Please design the bottom cover of a channel-shaped beam that houses a motor control board.

The beam is 40 mm wide and 412 mm long, with 6 mm walls. Measured from its centre, M3 threads lie at x ±17 and y ±36, ±104 and ±172. Solid blocks fill the channel from y = ±180 outward. Outside, a side beam butts against each wall from y = −20 to 20 and reaches 2 mm below the beam's underside, so the cover lies between the two. The board covers y = −75 to 75 and hangs well clear of the cover; it is varnished and gets warm. The beam stays roughly level and flies in rain. Water that condenses or creeps in along the cables must get out again by itself.

The cover carries no load. It comes off for service. Ten are needed a year.

A sealed box would trap condensation, so this cover keeps spray off from below and lets the beam drain and breathe. The board's varnish makes that safe.

It is a flat strip of 5052, 39.5 × 412 × 1.5 mm, laser-cut, about 63 g. With screws 68 to 72 mm apart along each wall, that is stiff enough for a part without load. Twelve 3.2 mm holes match the threads.

The strip is slightly narrower than the beam. The side beams stand 40 mm apart, which leaves a 40 mm strip no clearance, and one cut slightly over size won't go in. At 39.5 mm it has 0.25 mm on each side.

Two 10 mm drains lie at y = ±140, between the board and the end blocks, so most of the water runs out whichever end hangs lower. A 20 mm vent in the middle lets the air breathe as the board warms and cools, and damp get out. It doesn't cool the board: warm air stays up under the beam's closed top, and the heat leaves through the beam's walls. The cut edges are deburred, because hands and cables pass them during service.

CAD program (OpenSCAD, mm):

```openscad
// Beam lid.

$fn = 96;

ROUGH_PLAY = 0.5;  // where a face is extruded, laser-cut or printed
LID = 1.5;
BEAM_WIDTH = 40;
BEAM_Y = 206;
VENT = 20;
DRAIN = 10;
DRAIN_AT = 140;
CHANNEL = 28;
BEAM_LID_SCREWS = [36, 104, 172];

function corners(x, y) = [for (i = [-1, 1], j = [-1, 1]) [i * x, j * y]];

BEAM_LID_TAPS = [for (y = BEAM_LID_SCREWS, p = corners((BEAM_WIDTH + CHANNEL) / 4, y)) p];

module hole(places, d) {
    for (p = places)
        translate(p)
            circle(d = d);
}

// An outline with rounded corners.
module rounded(size, radius) {
    offset(r = radius)
        square([size.x - 2 * radius, size.y - 2 * radius], center = true);
}

linear_extrude(LID)
    difference() {
        rounded([BEAM_WIDTH - ROUGH_PLAY, 2 * BEAM_Y], 2);  // it goes in between the side beams
        hole(BEAM_LID_TAPS, 3.2);
        hole([[0, -DRAIN_AT], [0, DRAIN_AT]], DRAIN);
        hole([[0, 0]], VENT);
    }
```
